The fog chamber of a disinfection robot is a plastic pipe between a floor and a lid, pulled together by four M5 rods outside the pipe. Tightened freely, the rods would crush the lid's foam seal and bend the lid. Something on each rod has to stop the lid at the right height.

- The pipe's rim stands 167 mm above the floor's upper face.
- The lid's underside has a groove 6 mm deep, filled by a foam ring 6 mm thick. The rim should press 1.5 to 2.1 mm into it.
- Floor and lid are polypropylene, 10 mm thick, with flat faces at the rods.
- Each rod's centre is 30 mm from the pipe and 16 mm from the plates' edges.
- The nut's pull is up to 500 N a rod.
- Disinfectant mist; the lid comes off for cleaning.
- 400 a year.

Only the length has to be right. For a squeeze of 1.8 mm, the middle of the range, the lid must stop 167 - 1.8 = 165.2 mm above the floor. So this is a piece of tube sawn to 165.2 mm, and the saw's stop sets the seal.

I choose 6061 tube of 10 mm with a 2 mm wall. Its 6 mm bore slides over the M5 rod with 0.5 mm to spare all round. The end face is 50 mm², so 500 N presses on the polypropylene with 10 MPa, a third of its yield stress of about 30 MPa.

A plastic tube would creep under a constant pull and let the squeeze grow; aluminium holds its length. Left bare, it resists damp well. Both ends are alike, so it can't go in upside down.

The part in FreeCAD (millimetres):

```python
"""Tie sleeve. Stops the chamber's lid where its seal is squeezed enough."""

import FreeCAD as App
import Part
from FreeCAD import Vector

PLATE = 3  # thickness of the shelf that the chamber's floor lies on
PROFILE = 30
SIDE_RAIL_Z = (410, 740)
SHELF_Z = SIDE_RAIL_Z[1] + PROFILE / 2
CHAMBER_D = 200
CHAMBER_WALL = 5
CHAMBER_H = 170
CHAMBER_T = 10
GROOVE_PLAY = 0.5
SEAL_SQUEEZE = 1.8
FLOOR_GROOVE = (CHAMBER_D / 2 + GROOVE_PLAY, CHAMBER_D / 2 - CHAMBER_WALL - GROOVE_PLAY, 3)
FLOOR_Z = SHELF_Z + PLATE
WALL_Z = FLOOR_Z + CHAMBER_T - FLOOR_GROOVE[2]
CHAMBER_LID_Z = WALL_Z + CHAMBER_H - SEAL_SQUEEZE
SLEEVE_D, SLEEVE_WALL, SLEEVE_L = 10, 2, CHAMBER_LID_Z - FLOOR_Z - CHAMBER_T
d = SLEEVE_D
wall = SLEEVE_WALL
length = SLEEVE_L

tube = Part.makeCylinder(d / 2, length)
bore = Part.makeCylinder(d / 2 - wall, length + 2, Vector(0, 0, -1))

result = tube.cut(bore)
Part.show(result)
```
